- Passes the shoulder shaft's torque into a robot's upper arm.
- Datum: the shaft's axis; x points rearward with the arm hanging.
- Shaft: 20 mm, with a 6 x 6 x 32 mm key standing 2.5 mm proud.
- Upper arm: two plates with inner faces 42 mm apart, clamped to the hub by four M5 through bolts on a 19 mm radius at 45°, 110°, 250° and 315° from +x.
- In front, an air cylinder's end cap comes to x = −15.5 mm as it swings.
- Torque: up to 35 N m, either way, with frequent reversals.
- Visible between the plates. 10 a year.

The hub is a thick spacer with a key in it. I turn it from 6061-T6: 50 mm outside, a 20 mm bore and 42 mm long, so the plates clamp square on its ends. It is painted, as it shows, but its bore, keyway and ends are masked: paint would jam the shaft and key, and would settle under the plates and slacken the bolts.

At 35 N m the key pushes 3.5 kN. It bears on 2.5 mm of height over its 26 mm straight length, about 54 MPa, which the alloy carries well. The keyway is broached right through and 2.8 mm deep, which leaves 0.3 mm over the key. The four bolts have play in their holes, so friction on the hub's two ends must hold 35 / (4 × 0.019) = 460 N at each. At a coefficient of 0.15 that takes 460 / (2 × 0.15) = 1.5 kN of clamp a bolt, which tightened M5 bolts give with plenty to spare. Their 5.5 mm holes keep 3.25 mm of metal outside them.

A full 50 mm round would reach x = −25 and foul the cylinder's cap. I mill a flat at x = −14, which clears the cap by 1.5 mm and still leaves 4 mm over the bore. The keyway is on the opposite side, so it does not weaken that thin wall.

The model, in CadQuery:

```python
"""Shoulder hub."""

import math
import cadquery as cq

CLEAR = {3: 3.4, 4: 4.5, 5: 5.5, 6: 6.6, 8: 9}  # clearance holes for M3 to M8 screws
SHAFT_D = 20
KEY = 6
KEY_DEPTH = 3.5
ARM_GAP = 42
HUB_D = 50
HUB_FLAT = -14
HUB_BOLTS = (19, (45, 110, 250, 315))
KEYWAY_REACH = SHAFT_D / 2 + KEY - KEY_DEPTH + 0.3


def polar(r, angle):
    return (r * math.cos(math.radians(angle)), r * math.sin(math.radians(angle)))


def ring_of(r, angles):
    return [polar(r, a) for a in angles]


HUB_HOLES = ring_of(*HUB_BOLTS)


def keyed_bore():
    bore = cq.Workplane("XY").circle(SHAFT_D / 2).extrude(ARM_GAP)
    keyway = cq.Workplane("XY").box(KEYWAY_REACH, KEY, ARM_GAP, centered=(False, True, False))
    return bore.union(keyway)


def make_shoulder_hub():
    """Its flat makes room for the elbow cylinder's rear cap."""
    hub = cq.Workplane("XY").circle(HUB_D / 2).extrude(ARM_GAP).faces("|Z").edges().chamfer(0.5)
    flat = (
        cq.Workplane("XY", origin=(-HUB_D, 0, 0))
        .box(HUB_FLAT + HUB_D, 2 * HUB_D, ARM_GAP, centered=(False, True, False))
    )
    bolts = cq.Workplane("XY").pushPoints(HUB_HOLES).circle(CLEAR[5] / 2).extrude(ARM_GAP)
    return hub.cut(flat).cut(keyed_bore()).cut(bolts)


result = make_shoulder_hub()
```
